This wall closes one side of a robot's trolley, joins its two chassis plates and carries electronics under a plastic cover. Build: 200 a year.

Datum: the cover's middle, x along the rail, y up. The cover's rim is 424 long over the middle 160 of its height, narrowing to 357 at top and bottom; it is 302 high, plus a 1.2 land. Its inner wall lies 2.2 inside that outline and carries 3 mm foam tape, to be squeezed by a third.

- Chassis, M4: (0 and ±121, 23), (±40, -66)
- End covers, M3: (±112, 48.5), (±183, -25)
- Cover posts, M4: (±163, 98), (±120, ±137)
- Electronics, M3: y = -21 at x = -110, -10, 52, 122; y = -110 at x = ±30, ±90
- Cable grommets, 25 mm: (±148, -15), (5, -97)

A sideways push on the column loads the wall with 67 N up or down. Water must stay out.

A flat plate does all of this: it ties the chassis plates together in its own plane, where 67 N is little for 2 mm of 5052. It is laser-cut with every hole in one pass and powder coated, and it needs no bends.

The edge is the seal. I set the outline 4.3 mm inside the cover's rim, with the cover's own corner shape. That leaves 2.1 mm to the inner wall, so the 3 mm tape is squeezed by about a third all round.

Screw holes are plain clearance, 4.5 mm for M4 and 3.4 mm for M3, because the threads are in the chassis, the end covers' nuts, the posts and the electronics. The three 25 mm holes are the only other openings, and a grommet closes each, so the room under the cover stays shut.

The part in OpenSCAD (millimetres):

```openscad
// Far side plate.

$fn = 180;

SIDE_T = 2;
SIDE_INSET = 4.3;
MID_Z = 605;
PLATE_T = 8;
MAIN_Z = 624;
LOWER_Z = 535;
MAIN_EDGE_X = [-121, 0, 121];
LOWER_EDGE_X = [-40, 40];
TAB_SCREW = [112, 653.5];
END_SCREW = [183, 580];
COVER_L = 424;
COVER_H = 302;
COVER_BAND = 160;
COVER_TOP_L = 357;
COVER_CORNER = 30;
BAND_CORNER = 8;
// the raised middle of a cover's top and bottom
LAND_L = 296;
LAND_H = 1.2;
LAND_RAMP = 4;
LONG_POSTS = [[-163, 98], [163, 98]];
SHORT_POSTS = [for (z = [137, -137], x = [-120, 120]) [x, z]];
// centre, screw pitch
UNITS = [
    [[-60, 584], 100],  // Computer
    [[87, 584], 70],    // Radio router
    [[-60, 495], 60],   // Converter 24 V
    [[60, 495], 60],    // Converter 12 V
];
GROMMET_D = 25;
GROMMETS = [[-148, 590], [148, 590], [5, 508]];
CLEAR_3 = 3.4;
CLEAR_4 = 4.5;
SIDES = [-1, 1];
eps = 0.01;

CHASSIS_SCREWS = [
    for (x = MAIN_EDGE_X) [x, MAIN_Z + PLATE_T / 2],
    for (x = LOWER_EDGE_X) [x, LOWER_Z + PLATE_T / 2],
];
END_SCREWS = [for (s = SIDES, p = [TAB_SCREW, END_SCREW]) [s * p[0], p[1]]];
UNIT_SCREWS = [for (u = UNITS, s = SIDES) u[0] + [s * u[1] / 2, 0]];

module cover_rim() {
    // lean of the slanted edges from the vertical
    lean = atan((COVER_L - COVER_TOP_L) / (COVER_H - COVER_BAND));
    hull()
        for (i = SIDES, j = SIDES) {
            translate([i * (COVER_L / 2 - BAND_CORNER),
                       j * (COVER_BAND / 2 - BAND_CORNER * tan(lean / 2))])
                circle(BAND_CORNER);
            translate([i * (COVER_TOP_L / 2 - COVER_CORNER * tan((90 - lean) / 2)),
                       j * (COVER_H / 2 - COVER_CORNER)])
                circle(COVER_CORNER);
        }
    foot = LAND_L / 2 + LAND_RAMP;
    top = COVER_H / 2 + LAND_H;
    polygon([
        [-LAND_L / 2, -top], [LAND_L / 2, -top],
        [foot, -COVER_H / 2], [foot, COVER_H / 2],
        [LAND_L / 2, top], [-LAND_L / 2, top],
        [-foot, COVER_H / 2], [-foot, -COVER_H / 2],
    ]);
}

module through(points, d) {
    for (p = points)
        translate([p[0], p[1] - MID_Z, -eps])
            cylinder(d = d, h = SIDE_T + 2 * eps);
}

difference() {
    linear_extrude(SIDE_T)
        offset(delta = -SIDE_INSET)
            cover_rim();
    through(CHASSIS_SCREWS, CLEAR_4);
    through(END_SCREWS, CLEAR_3);
    through([for (p = concat(LONG_POSTS, SHORT_POSTS)) p + [0, MID_Z]], CLEAR_4);
    through(UNIT_SCREWS, CLEAR_3);
    through(GROMMETS, GROMMET_D);
}
```
